Two of these bars hold the moving half of an injection mould 105 mm above its bottom plate, leaving a space for the ejector plates. Measure x from the middle of the length, y inwards from the outer long face and z from the bottom plate.

- Both plates are 450 mm long here, with corners cut off by 25 mm.
- The ejector plates move up and down with their edge at y = 70 and must not touch.
- M16 screws pass through at x = 0 and ±120, y = 45.
- 20 mm dowels pass through at x = ±60, y = 45, and are put in from either end.
- Machine clamps, 18 mm thick and 20 mm long, reach in from the outer face and press on the bottom plate.
- The worst load is 1,115 kN, acting 75 mm from mid-length.
- The bars are moved by crane.
- 200 are needed a year.

Height matters most, because a difference between the two bars would tilt the mould. The bars are milled from C45 flat and ground as a pair to 105 mm.

A width of 68 mm leaves 2 mm to the ejector plates. For the clamps I cut an open groove, 20 mm high and 22 mm deep, along the bottom of the outer face. It leaves 46 mm of width. Less holes and chamfers, the foot is about 18,500 mm², so the mean stress is 60 MPa. The off-centre load doubles it at one end to about 120 MPa, which C45 carries.

The screws get 17.5 mm clearance holes, since the dowels do the locating. The dowel bores have a lead-in at both ends. At about 22 kg a bar is awkward to place by hand, so two M16 lifting threads go into the outer face. One shape serves both sides, turned end for end.

The model, in FreeCAD:

```python
"""Spacer, drawn in its place in the mould: y = 0 is the mould's middle and the outer long face lies at y = -190."""

import FreeCAD as App
import Part
from FreeCAD import Vector

LENGTH, WIDTH, CORNER, EDGE = 450, 380, 25, 1.5
SPACER_H = 105
SPACER_W = 68
END, SIDE = LENGTH / 2, WIDTH / 2
LEAD_IN = 0.5
G_QUARTER = 13.16  # ISO 228 G1/4
PITCH = {6: 1, 8: 1.25, 10: 1.5, 12: 1.75, 16: 2, 20: 2.5, G_QUARTER: 1.337}
CAP_HOLE = {6: (6.6, 11, 7), 10: (11, 18, 11), 12: (13.5, 20, 13), 16: (17.5, 26, 17)}  # hole, counterbore, its depth


def four(x, y):
    return [(x, y), (-x, y), (-x, -y), (x, -y)]


SLOT_DEPTH = 22
GROOVE_H = 20
SPACER_TAP, SPACER_LIFTS, SPACER_LIFT_Z = (16, 33), (-170, 151), 42
MAIN_Y = 145
MAIN_SCREW = (16, 150)
MAINS = [(x, y) for y in (-MAIN_Y, MAIN_Y) for x in (-120, 0, 120)]
DOWELS = four(60, MAIN_Y)
DOWEL_D = 20
SPACER_PLAN = [(END - CORNER, -SIDE), (END, CORNER - SIDE), (END, SPACER_W - SIDE),
               (-END, SPACER_W - SIDE), (-END, CORNER - SIDE), (CORNER - END, -SIDE)]
UP = Vector(0, 0, 1)
INWARD = Vector(0, 1, 0)


def near(points):
    return [(x, y) for x, y in points if y < 0]


def core_d(size):
    return round(size - PITCH[size], 1)


def mouth_d(size):
    return 14 if size == G_QUARTER else round(1.2 * size, 1)


def tapped(size, depth, place, direction, run_out=3):
    """A countersunk blind thread, drilled run_out pitches deeper."""
    mouth = mouth_d(size)
    thread = Part.makeCylinder(size / 2, depth, place, direction)
    sink = Part.makeCone(mouth / 2, size / 2, (mouth - size) / 2, place, direction)
    core = sunk(core_d(size), depth + run_out * PITCH[size], place, direction)
    return thread.fuse(sink).fuse(core)


def sunk(d, depth, place, direction):
    return Part.makeCylinder(d / 2, depth, place, direction)


def fitted(d, depth, place):
    """A through hole along z with a lead-in at both ends."""
    r = d / 2
    hole = Part.makeCylinder(r, depth, place, UP)
    bottom = Part.makeCone(r + LEAD_IN, r, LEAD_IN, place, UP)
    top = Part.makeCone(r, r + LEAD_IN, LEAD_IN, place + Vector(0, 0, depth - LEAD_IN), UP)
    return hole.fuse(bottom).fuse(top)


def plate(plan, thickness, edge=EDGE):
    outline = Part.makePolygon([Vector(x, y, 0) for x, y in plan + plan[:1]])
    body = Part.Face(outline).extrude(Vector(0, 0, thickness))
    rims = [e for e in body.Edges if abs(e.Vertexes[0].Z - e.Vertexes[1].Z) < 1e-6]
    return body.makeChamfer(edge, rims)


part = plate(SPACER_PLAN, SPACER_H)
part = part.cut(Part.makeBox(LENGTH, 2 * SLOT_DEPTH, GROOVE_H, Vector(-END, -SIDE - SLOT_DEPTH, 0)))
for x, y in near(MAINS):
    part = part.cut(sunk(CAP_HOLE[MAIN_SCREW[0]][0], SPACER_H, Vector(x, y, 0), UP))
for x, y in near(DOWELS):
    part = part.cut(fitted(DOWEL_D, SPACER_H, Vector(x, y, 0)))
for x in SPACER_LIFTS:
    part = part.cut(tapped(*SPACER_TAP, Vector(x, -SIDE, SPACER_LIFT_Z), INWARD))

result = part.removeSplitter()
Part.show(result)
```
